At the centre of each rover wheel's nylon cover is a flat 52 mm across, with a 9 mm hole where the cover's screw sits. This part hides the hole, keeps grit out and gives the wheel a clean middle. It has to come off by hand whenever the wheel is removed. Slots in the cover begin 27 mm from the axle and must stay open, and the tyre's side stands only 3 mm further out than the flat. It carries no load apart from knocks. Eight are needed a year, for dusty and damp mines.

Nothing loads this piece, so the cheapest flat disc will do: 2 mm white acrylic, cut by laser, which leaves a clean edge that needs no finishing.

At 50 mm it stays 1 mm inside the edge of the flat and 2 mm clear of the slots. Its 2 mm thickness and 0.2 mm of tape leave it 0.8 mm behind the tyre's side, so a wall touches the tyre first.

It has no holes or clips. Double-sided tape holds it on the flat. Taped all over, it wouldn't come off by hand: the disc is too stiff to peel, and the flat runs 1 mm past its edge, so a finger can't get behind it. So the tape is only a ring 20 mm across round the hole, which still closes it to grit, and a pull tab levers the disc off from its edge. The tab is a 45 mm strip of polyester tape, 10 mm wide and 0.1 mm thick. Its first 15 mm stick to the disc's back, from the ring to the edge; the other 30 mm are folded double, sticky side in, and stand out 15 mm. It points midway between two slots, which are 18 mm apart at their inner ends, so both stay open. Under the disc it is thinner than the 0.2 mm ring, so it doesn't lift the edge. A snap-in cap could be printed in nylon without a mould, but each would cost more than a laser-cut disc. Acrylic can crack under a sharp stone; a new disc takes a minute to cut.

The part in FreeCAD (millimetres):

```python
"""Hub cap."""

import FreeCAD as App
import Part
from FreeCAD import Vector

HUB_CAP_D = 50
HUB_CAP_T = 2  # held by a ring of tape 20 across, and pulled off by a tab of thin tape on its back

result = Part.makeCylinder(HUB_CAP_D / 2, HUB_CAP_T)
Part.show(result)
```
